In a walking automaton, two rocking carriers sit side by side on a crankpin. This part stands between them and steers a pin on each. Datum: the crank's axis, at the middle of the 7.4 mm gap between the carriers' bodies; y forward, z up.

- The first 4 mm pin runs 8 mm each way from (24.5, 16.4), along a line rising forward at 33°. The second does the same from (25.8, 27.9), at 51°.
- Pin loads: 9 N and 12 N, across their lines. Each pin has a head on the far side, 6 mm across and 1.5 mm thick.
- The carriers' hubs reach into this gap and sweep a circle of 12.5 mm radius about the crank. In front of y = 29 the carriers' bodies stay above z = 14.
- Front wall at y = 36, with two ribs that stand 1.2 mm proud of it and leave a groove 3.4 mm wide between them from z = 12 to 38.6, and a hole for an M3 screw from outside at x = 2.5, z = 7.
- Fitted from below. Indoors, dry; two a year.

Both paths are straight, so one flat plate with two slots does the job. It is 3 mm thick, which leaves 2.2 mm to each carrier, enough for a pin's head. I print it solid in PETG, lying flat, so that the slots' flanks stand upright and come out smooth.

The slots are 4.3 mm wide for the 4 mm pins and 18 mm between end centres. That is 9 mm each way for 8 mm of travel. At least 1.5 mm of plate is left round them.

A plate with a square lower rear corner would touch the hubs, which reach y = 12.5. Cutting 10 mm off that corner puts its edge 14.6 mm from the crank's axis, 2.1 mm clear.

The front edge slides up the wall's groove, which holds the upper part sideways. Below the groove the plate widens to a foot of 8 x 6.5 x 14 mm. It has room for a brass M3 insert, which 3 mm of plate does not. On one side it reaches 2.8 mm out of the gap, under a carrier's body that stays 3 mm above it.

CAD program (build123d, mm):

```python
"""Guide. Its origin is on the crank's axis. It stands between the two carriers, here called followers: the leg's has the first pin, the arm's the second. A screw holds its foot to the front wall."""

from build123d import *

BOX_Y = (-24, 46)
WALL = 2
INSERT_D = 4
INSERT_L = 4
CRANK_Y = 8
CLAMP_WAY = 3.2
GUIDE_T, GUIDE_SLOT_W, GUIDE_SLOT_L = 3, 4.3, 18
GUIDE_SLOTS = {"leg": ((24.5, 16.4), 33), "arm": ((25.8, 27.9), 51)}  # middle from the crank's axis, slope
GUIDE_Y, GUIDE_Z = (12.5, BOX_Y[1] - WALL - CRANK_Y), (-3, 38.6)  # from the crank's axis; it stands against the front wall
GUIDE_CORNER = 10  # cut off, to clear the followers' hubs
GUIDE_FOOT, GUIDE_FOOT_L, GUIDE_SCREW_Z = 8, 6.5, 7
DOWN = (Align.CENTER, Align.CENTER, Align.MAX)


def span(xs, ys, zs, mode=Mode.ADD):
    """A block between two values of x, y and z."""
    with Locations(tuple(sum(pair) / 2 for pair in (xs, ys, zs))):
        Box(*(abs(b - a) for a, b in (xs, ys, zs)), mode=mode)


def insert_seat(x, y, z, way, depth):
    """From a face that looks along y: the seat of an M3 insert, and its screw's way on to that depth."""
    with Locations(Plane((x, y, z), z_dir=(0, way, 0))):
        Cylinder(INSERT_D / 2, INSERT_L, align=DOWN, mode=Mode.SUBTRACT)
        Cylinder(CLAMP_WAY / 2, depth, align=DOWN, mode=Mode.SUBTRACT)


(rear, front), (low, top) = GUIDE_Y, GUIDE_Z
with BuildPart() as guide:
    with BuildSketch(Plane.YZ) as plate:
        Polygon((front, low), (front, top), (rear, top), (rear, low + GUIDE_CORNER), (rear + GUIDE_CORNER, low), align=None)
        fillet(plate.vertices().filter_by(lambda v: v.X < front - 1), 3)
        for middle, slope in GUIDE_SLOTS.values():
            with Locations(middle):
                SlotCenterToCenter(GUIDE_SLOT_L, GUIDE_SLOT_W, rotation=slope, mode=Mode.SUBTRACT)
    extrude(amount=GUIDE_T / 2, both=True)
    span((-GUIDE_T / 2, GUIDE_FOOT - GUIDE_T / 2), (front - GUIDE_FOOT_L, front), (low, GUIDE_SCREW_Z + GUIDE_FOOT / 2))
    insert_seat((GUIDE_FOOT - GUIDE_T) / 2, front, GUIDE_SCREW_Z, 1, GUIDE_FOOT_L)

result = guide.part
```
